A robot tool changer locks with hand-released latches. Design the latch. Datum: changer axis and joint plane; x outward, z up.

1. It runs along x in a T-slot open at radius 37.5: throat 20.2 wide, slot 25.5 wide from z -6.5 to -2.5.
2. It hooks over a ledge: top at z 2.3 from x 29.7 to 34.3, 30° chamfer down to x 29.2, underside at z 0.2, ceiling at z 5.1.
3. From 0.4 mm open it pulls the halves shut, lifting 30 N. Shut, it takes up play and holds 870 N.
4. Two 4 mm springs push it out from x 2, y ±7.05, z -3.4: together 31 N at 31 mm long, 1.9 N/mm.
5. A finger releases it within 6 mm and 45 N.
6. A fixed 8.03 mm pin stands at x 22.
7. An M3 screw at x 31, z -4.5 blocks release, moving y 13 to 10.5.
8. 2,000 a year.

Pulling in, holding and releasing ask for different slopes, so the nose has three faces underneath. A 12° lead rises 0.57 mm. A level land, about 0.8 mm long, carries 870 N without being driven back. A 30° face stops on the chamfer, takes up 0.06 mm of play and doesn't stick.

The wings are 25 mm wide and reach from x 23 to 35.5, so the pull at x 30 falls within their length and hardly tips the slider. Pressed 4.5 mm, the nose clears the ledge by 0.4 mm and the springs push back with 39 N.

The pin passes through an oblong hole whose ends are the stops. A notch in the wing takes the lock screw and leaves the button at most 0.5 mm of movement, too little to uncover the ledge. Spring holes reach x 33, which gives the 31 mm length.

S7 hardens in air with little distortion. It is milled, hardened, ground on the guides and wire-cut under the nose.

The model, in CadQuery:

```python
"""Slider."""

from math import radians, sqrt, tan
import cadquery as cq

BODY_R = 37.5
TOOL_H = 19
EDGE = 0.3
MARK_R = 2.3
MARK_DEPTH = 0.25
BOSS_H = 4.8
PRESS = 0.03
PIN_X = 22
SHANK_D = 8
LEDGE_X, LEDGE_Z, UNDERCUT_Z = 29.2, 2.3, 1.6
LEAD_ANGLE, LEAD_L = 12, 2.7
LAND_L, LAND_PLAY = 0.9, 0.06
CLAMP_ANGLE = 30
CLAMP_L = 0.5
TRAVEL, RESERVE = 4.5, 0.5  # inward to release; outward for 0.29 of tolerances and wear
SLIDER_W, BUTTON_X, BUTTON_TOP, LIP_Z, SLIDER_CORNER = 20, 43.5, -0.4, -8, 1.5
WING_W, WING_TOP, WING_END, WING_RUNOUT, WING_BLEND = 25, -2.5, 35.5, 39, 4
GUIDE_FLOOR = -6.5
WING_PLAY = 0.12
SLIDER_BACK, WING_START, NECK_X, OBLONG_W = 16, 23, 28, 8.3
SPRING_Y = 7.05
SPRING_Z = -3.4
SPRING_HOLE_D = 4.2
SPRING_TO = 33
BUTTON_MARK_X = 40.5
LOCK_Y = 19
LOCK_L = 6
LOCK_TRAVEL = 2.5
LOCK_NOTCH_X, LOCK_NOTCH_L, LOCK_NOTCH_CORNER = 30.5, 5, 1.1
CREST_X, LAND_Z = LEDGE_X + CLAMP_L, LEDGE_Z + LAND_PLAY
NOSE_X = CREST_X + LAND_L + LEAD_L
SLIDER_BOTTOM = GUIDE_FLOOR + WING_PLAY
LIP_SHIFT = TRAVEL + EDGE  # the lip stays off the housing when the button is pressed


def drill(d, depth):
    """A drilled hole with its conical end, from the origin along +x."""
    return (
        cq.Workplane("XY")
        .polyline([(0, 0), (0, d / 2), (depth, d / 2), (depth + 0.3 * d, 0)])
        .close()
        .revolve(360, (0, 0, 0), (1, 0, 0))
    )


def mark():
    """The V-groove of a triangle that points along +x."""
    half = MARK_DEPTH + 0.05
    groove = (
        cq.Workplane("XY")
        .workplane(invert=True)
        .polygon(3, 2 * MARK_R)
        .offset2D(half)
        .extrude(MARK_DEPTH, taper=45)
    )
    island = (
        cq.Workplane("XY", origin=(0, 0, -MARK_DEPTH))
        .polygon(3, 2 * (MARK_R - 0.1))
        .extrude(MARK_DEPTH, taper=45)
    )
    return groove.cut(island)


def latch_profile():
    """(x, z) round the room under a nose: along its clamp face, land and lead, and back below them."""
    clamp = [(CREST_X + (z - LEDGE_Z) / tan(radians(CLAMP_ANGLE)), z) for z in (UNDERCUT_Z, LAND_Z)]
    lead = [(NOSE_X - LEAD_L, LAND_Z), (NOSE_X + EDGE, LAND_Z + (LEAD_L + EDGE) * tan(radians(LEAD_ANGLE)))]
    return [*clamp, *lead, (NOSE_X + EDGE, UNDERCUT_Z - EDGE), (clamp[0][0], UNDERCUT_Z - EDGE)]


def slider_plate(bottom, top):
    """The slider's outline without wings, between two heights."""
    y = SLIDER_W / 2
    arc_x = BUTTON_X - BODY_R + sqrt(BODY_R**2 - y**2)
    return (
        cq.Workplane("XY", origin=(0, 0, bottom))
        .moveTo(SLIDER_BACK, -y)
        .lineTo(arc_x, -y)
        .threePointArc((BUTTON_X, 0), (arc_x, y))
        .lineTo(SLIDER_BACK, y)
        .close()
        .extrude(top - bottom)
        .edges("|Z")
        .fillet(SLIDER_CORNER)
    )


def winged_plate(bottom, top):
    side = [(WING_START - WING_RUNOUT + WING_END, SLIDER_W / 2), (WING_START, WING_W / 2), (WING_END, WING_W / 2), (WING_RUNOUT, SLIDER_W / 2)]
    wings = (
        cq.Workplane("XY", origin=(0, 0, bottom))
        .polyline([(x, -y) for x, y in side] + side[::-1])
        .close()
        .extrude(top - bottom)
    )
    return (
        slider_plate(bottom, top)
        .union(wings)
        .edges("|Z")
        .filter(lambda e: abs(e.Center().y) > WING_W / 2 - 0.1)
        .fillet(SLIDER_CORNER)
        .edges("|Z")
        .filter(
            lambda e: side[0][0] - 0.1 < e.Center().x < side[3][0] + 0.1
            and abs(e.Center().y) < SLIDER_W / 2 + 0.1
        )
        .fillet(WING_BLEND)
    )


nose = (
    cq.Workplane("XY", origin=(SLIDER_BACK, 0, UNDERCUT_Z))
    .box(NOSE_X - SLIDER_BACK, SLIDER_W, BOSS_H - UNDERCUT_Z, centered=(False, True, False))
    .edges("|Z")
    .fillet(SLIDER_CORNER)
    .cut(cq.Workplane("XZ").polyline(latch_profile()).close().extrude(SLIDER_W, both=True))
)

height = BUTTON_TOP - SLIDER_BOTTOM
# breaks the button's edge
button_cone = cq.Workplane(
    obj=cq.Solid.makeCone(
        BODY_R - EDGE + height, BODY_R - EDGE, height, pnt=cq.Vector(BUTTON_X - BODY_R, 0, SLIDER_BOTTOM)
    )
)
neck = (
    cq.Workplane("XY", origin=(SLIDER_BACK, 0, BUTTON_TOP))
    .box(NECK_X - SLIDER_BACK, SLIDER_W, BOSS_H - BUTTON_TOP, centered=(False, True, False))
    .edges("|Z and <X")
    .fillet(SLIDER_CORNER)
)
lip = slider_plate(LIP_Z, SLIDER_BOTTOM).cut(
    cq.Workplane("XY", origin=(LIP_SHIFT, 0, LIP_Z)).circle(BODY_R).extrude(SLIDER_BOTTOM - LIP_Z)
)
slider = (
    slider_plate(SLIDER_BOTTOM, BUTTON_TOP)
    .intersect(button_cone)
    .union(winged_plate(SLIDER_BOTTOM, WING_TOP))
    .union(neck)
    .union(nose)
    .union(lip)
)

# The hole in a slider, whose ends meet the pin.
oblong = (
    cq.Workplane("XY")
    .center(PIN_X + (TRAVEL - RESERVE) / 2, 0)
    .slot2D(SHANK_D + PRESS + TRAVEL + RESERVE, OBLONG_W)
    .extrude(TOOL_H, both=True)
)
lock_notch = (
    cq.Workplane("XY", origin=(LOCK_NOTCH_X, LOCK_Y - LOCK_L - LOCK_TRAVEL, GUIDE_FLOOR))
    .box(LOCK_NOTCH_L, LOCK_L, -GUIDE_FLOOR, centered=(True, False, False))
    .edges("|Z")
    .fillet(LOCK_NOTCH_CORNER)
)
slider = slider.cut(oblong).cut(lock_notch)
for y in (SPRING_Y, -SPRING_Y):
    slider = slider.cut(drill(SPRING_HOLE_D, SPRING_TO - SLIDER_BACK).translate((SLIDER_BACK, y, SPRING_Z)))
slider = slider.cut(mark().translate((BUTTON_MARK_X, 0, BUTTON_TOP)))

result = slider
```
